Two equal bars, side by side, draw the fingers of a prosthetic hand shut. A slider between them pulls the fingers and may lag 1.4 mm behind the bars against springs.

Datum: the pivot pin, 3 mm, pressed into the bars; it turns in the wrist base. Distances run along the bar toward the fingers, heights toward the back of the hand.
- Spring anchor pin: 3 mm, at 8.5 mm, pressed into the bars.
- Slider's pins at rest: 2.5 mm at 14.2 and 3 mm at 24.2. Both move 1.4 mm outward; the 3 mm pin must stop the slider at both ends.
- Guide pin: 2.5 mm, pressed in, at 37.9 mm, height 7.75.
- The slider is 6.35 mm high. From 29.6 mm on, it widens across the bars' path.
- Side room for each bar: 6.0 to 8.75 mm from the middle plane, between the slider's stem and a spring.
- The pair pulls 780 N with a full load.
- 300 bars a year.

Each bar takes half the pull, 390 N, between pivot and slider pin. It is a flat tension link, so I laser-cut it from 2.28 mm 6061-T6, ream the pin holes in a jig and hard anodise it with those holes plugged. A 0.03 mm coat would narrow them by about as much, and raise the pins' interference from 0.02 to 0.05 mm. The thickness fits the side room with clearance both ways.

The weakest section is at the pivot: a boss of 5.8 mm less the 3 mm hole leaves 2.8 x 2.28 mm, or about 61 MPa. The body is 7 mm high. In the forward slot the 3 mm pin bears with 390 / (3 x 2.28) = 57 MPa.

That slot gives exactly 1.4 mm of travel. The rear one is 0.2 mm longer at each end, so it only guides and never shares the stop. The bar ends at 29.3 mm, short of the slider's wide part. From there an arm rises over the slider, with 0.5 mm to spare, to carry the guide pin. Pressed holes are 0.02 mm under the pins.

CAD program (build123d, mm):

```python
"""Palm bar. One of a pair, with slots for the slider's two pins and an arm that carries the guide pin over the slider's beam.

The pivot lies at BAR_AT, not at the origin; from there the bar runs toward -X and rises 16 degrees toward +Y, the back of the hand."""

import math
from typing import NamedTuple
from build123d import *

PIN_3 = 3
RUN = 0.1  # room on each side of a slider pin in its slot
TIGHT = 0.02  # interference of a pin's plain part in a reamed hole
BAR_AT = (-26, -11.6)
BAR_ANGLE = 16
CHEEK_THICK = 2.28
CHEEK_HIGH = 7
CHEEK_BOSS = 2.9
CHEEK_END = 29.3
ANCHOR_PIN, REAR_PIN, OVERTRAVEL = 8.5, 14.2, 1.4  # the closed fist takes up the whole overtravel, so a load hangs on metal and not on the springs
GUIDE_AT = (-60.3, 6.3)
GUIDE_PIN = 2.5
GUIDE_BOSS = 2.6
SLIDER_THICK = 6.35


class Coil(NamedTuple):
    wire: float
    outer: float
    coils: int
    free: float
    fitted: float
    ends: str = "hooks"


COILS = {
    "Return spring": Coil(0.6, 5, 37, 29.5, 33.5),  # the lengths run to the middle of its loops' wire; wound with 2 N of initial tension
    "Overtravel spring": Coil(1.1, 6.5, 6, 10.9, 12.7),  # each hook reaches 2.7 further, round the pin's groove: 7.7 of coils, and 16.3 inside the hooks when free
    "Finger spring": Coil(0.4, 3, 31, 17.2, 22.2),
    "Pawl spring": Coil(0.2, 2.4, 8, 10.8, 8.3, "closed"),
}
CROSS_PIN = ANCHOR_PIN + COILS["Overtravel spring"].fitted + PIN_3


def polar(centre, radius, angle):
    return (centre[0] + radius * math.cos(math.radians(angle)), centre[1] + radius * math.sin(math.radians(angle)))


def heading(a, b):
    return math.degrees(math.atan2(b[1] - a[1], b[0] - a[0]))


def on_bar(along, up=0):
    return polar(polar(BAR_AT, along, 180 - BAR_ANGLE), up, 90 - BAR_ANGLE)


def disc(centre, diameter, mode=Mode.ADD):
    with Locations(centre):
        Circle(diameter / 2, mode=mode)


def shape(*corners, mode=Mode.ADD):
    turn = sum(a[0] * b[1] - b[0] * a[1] for a, b in zip(corners, corners[1:] + corners[:1]))
    Polygon(*(corners if turn > 0 else corners[::-1]), align=None, mode=mode)


def arm(a, ra, b, rb, mode=Mode.ADD):
    """Two circles and the web between their tangents."""
    way, spread = heading(a, b), math.degrees(math.acos((ra - rb) / math.dist(a, b)))
    shape(polar(a, ra, way - spread), polar(b, rb, way - spread), polar(b, rb, way + spread), polar(a, ra, way + spread), mode=mode)
    disc(a, 2 * ra, mode)
    disc(b, 2 * rb, mode)


PALM_BAR_PINS = {BAR_AT: PIN_3, on_bar(ANCHOR_PIN): PIN_3, GUIDE_AT: GUIDE_PIN}

half, over = CHEEK_HIGH / 2, SLIDER_THICK / 2 + 0.5
with BuildPart() as part:
    with BuildSketch():
        arm(BAR_AT, CHEEK_BOSS, on_bar(ANCHOR_PIN), half)
        shape(on_bar(ANCHOR_PIN, -half), on_bar(CHEEK_END - 1.5, -half), on_bar(CHEEK_END, 1.5 - half), on_bar(CHEEK_END, over), polar(GUIDE_AT, GUIDE_BOSS - 0.1, 245),
              polar(GUIDE_AT, GUIDE_BOSS - 0.1, 55), on_bar(REAR_PIN + 3, half), on_bar(ANCHOR_PIN, half))
        disc(GUIDE_AT, 2 * GUIDE_BOSS)
        for centre, pin in PALM_BAR_PINS.items():
            disc(centre, pin - TIGHT, Mode.SUBTRACT)
        arm(on_bar(CROSS_PIN + RUN), PIN_3 / 2 + RUN, on_bar(CROSS_PIN + OVERTRAVEL - RUN), PIN_3 / 2 + RUN, Mode.SUBTRACT)
        arm(on_bar(REAR_PIN - RUN), GUIDE_PIN / 2 + RUN, on_bar(REAR_PIN + OVERTRAVEL + RUN), GUIDE_PIN / 2 + RUN, Mode.SUBTRACT)
    extrude(amount=CHEEK_THICK)

result = part.part
```
